A patio heater stands on three hollow aluminium legs that lean 5.6°. Please design what goes between leg and paving.

Take the leg's cut end as datum. The floor lies below it, 9.1 mm at the leg's rounded nose and 6.6 mm at its flat back. The leg's hollow is a rounded wedge with sides at 60.2°, a nose radius of 13.4 mm and a flat back 28 mm wide. Its rear corners are cut off square to the sides, which leaves it 38.5 mm across at its widest; it is 23 mm deep from nose to back. The wall is 1.6 mm.

A nut's body crosses the hollow from 28 mm above the end. A steel bracket stands 1 mm behind the leg's back, so nothing may project further there.

The foot must stay on when the heater is lifted, protect the paving and let rainwater out of the leg. It carries 130 N standing and 400 N when the heater is rocked. Volume: 60,000 a year.

A soft moulded foot protects the paving and can hold itself in the leg, so I choose injection-moulded TPE with no fastener.

The plug is 18 mm long and stays clear of the nut at 28 mm. It has three barbs, each 0.4 mm oversize per side at its lower edge and tapering to nothing upward. It slides in easily, and the edges resist being pulled out. The plug is hollow, with walls from 1.7 mm at the top to 2.5 mm at the lowest barb's edge, so that it gives on entry and cools evenly.

The leg's end rests on a rim that reaches 1.8 mm beyond the nose, but only 0.7 mm at the back, where the bracket stands. The sole is cut at 5.6° and lies flat on the floor. It is cored from below, leaving a bearing wall under the leg's own wall: roughly 250 mm², so 130 N presses with 0.5 N/mm².

A 4 mm hole through the floor between the two hollows lets the leg's water into the lower one. An unbroken bearing wall would close on smooth paving and catch the water there, so a notch at the sole, 4 mm wide and 2 mm high, runs right through that wall at the nose and lets it out.

CAD program (CadQuery, mm):

```python
"""Foot. A hollow, barbed plug with a drain hole; the leg's end stands on z = 0, and the sole lies flat on the floor.

The heater is a three-sided pyramid. Each leg carries two flat wings, whose outer faces lie in the pyramid's faces
and would meet in the leg's corner line, x = y = 0; an inset is measured from that line.
"""

import cadquery as cq
from math import acos, atan, cos, degrees, radians, sin, sqrt, tan

LEAN = 5.6  # of each leg
FACE_R = 186  # axis to the wings' outer faces, at the floor
TILT = degrees(atan(tan(radians(LEAN)) / 2))  # of each face
VEE = acos(sqrt(3) / 2 * cos(radians(TILT)))  # half the angle between a leg's wings, radians
WING_ROOT = 37.5
LEG_WALL = 1.6
NOSE_R, NOSE_STEP = 15, 3
LEG_BACK = 35  # corner line to the flat back
LEG_START = 10
FOOT_RIM = 1.8
FOOT_PLUG, FOOT_WALL, FOOT_BARBS, FOOT_GRIP, FOOT_DRAIN = 18, 1.8, 3, 0.4, 4
FOOT_HEEL = 0.7  # the rim at the leg's back, between the leg and the steel bracket
NOTCH_W, NOTCH_H = 4, 2  # the water's way out, at the sole
LEG = cq.Location((0, 2 * FACE_R, 0), (LEAN, 0, 0))  # the rear corner line, y outward


def on_section(inset, out):
    """A point of the leg's section, from its inset and its height over the right wing's face."""
    return inset * sin(VEE) + out * cos(VEE), out * sin(VEE) - inset * cos(VEE)


def nose(z, grow, rear=None):
    """The outline of the leg's nose at height z, grown all round, or by rear at its back."""
    x, y = on_section(WING_ROOT + grow, NOSE_STEP + grow)
    back = -LEG_BACK - (rear or grow)
    heel = x - (y - back) / tan(VEE)
    r = NOSE_R + grow
    centre = (NOSE_STEP - NOSE_R) / sin(VEE)  # of the rounded tip, on the y axis
    tip_x, tip_y = r * cos(VEE), centre + r * sin(VEE)
    return (
        cq.Workplane("XY", origin=(0, 0, z))
        .moveTo(-heel, back)
        .lineTo(heel, back)
        .lineTo(x, y)
        .lineTo(tip_x, tip_y)
        .threePointArc((0, centre + r), (-tip_x, tip_y))
        .lineTo(-x, y)
        .close()
        .val()
    )


def loft(*outlines):
    """A solid through the outlines."""
    return cq.Workplane(obj=cq.Solid.makeLoft(list(outlines)))


floor = cq.Plane((LEG * cq.Location((0, 0, LEG_START))).inverse)
below = cq.Workplane(floor).center(0, 2 * FACE_R - LEG_BACK).rect(100, 100).extrude(-20)
foot = loft(nose(-LEG_START, FOOT_RIM - 0.3, FOOT_HEEL - 0.3), nose(0, FOOT_RIM, FOOT_HEEL)).cut(below)

step = FOOT_PLUG / FOOT_BARBS
for n in range(FOOT_BARBS):
    foot = foot.union(loft(nose(n * step, FOOT_GRIP - LEG_WALL), nose((n + 1) * step, -LEG_WALL)))

foot = foot.cut(loft(nose(-0.3, -LEG_WALL - FOOT_WALL - 0.3), nose(FOOT_PLUG, -LEG_WALL - FOOT_WALL + 0.1)))
foot = foot.cut(loft(nose(-LEG_START, -1.1), nose(-2.6, -1.4)))
for level in (-0.3, -2.6):  # the floors of both hollows
    foot = foot.edges(cq.selectors.BoxSelector((-50, -50, level - 0.01), (50, 50, level + 0.01))).fillet(0.6)

drain = cq.Workplane("XY").center(0, 10 - LEG_BACK).circle(FOOT_DRAIN / 2).extrude(3, both=True)
# from the lower hollow out through the bearing wall at the nose
notch = cq.Workplane(floor).center(0, 2 * FACE_R).rect(NOTCH_W, 30).extrude(NOTCH_H, both=True)
result = foot.cut(drain).cut(notch)
```
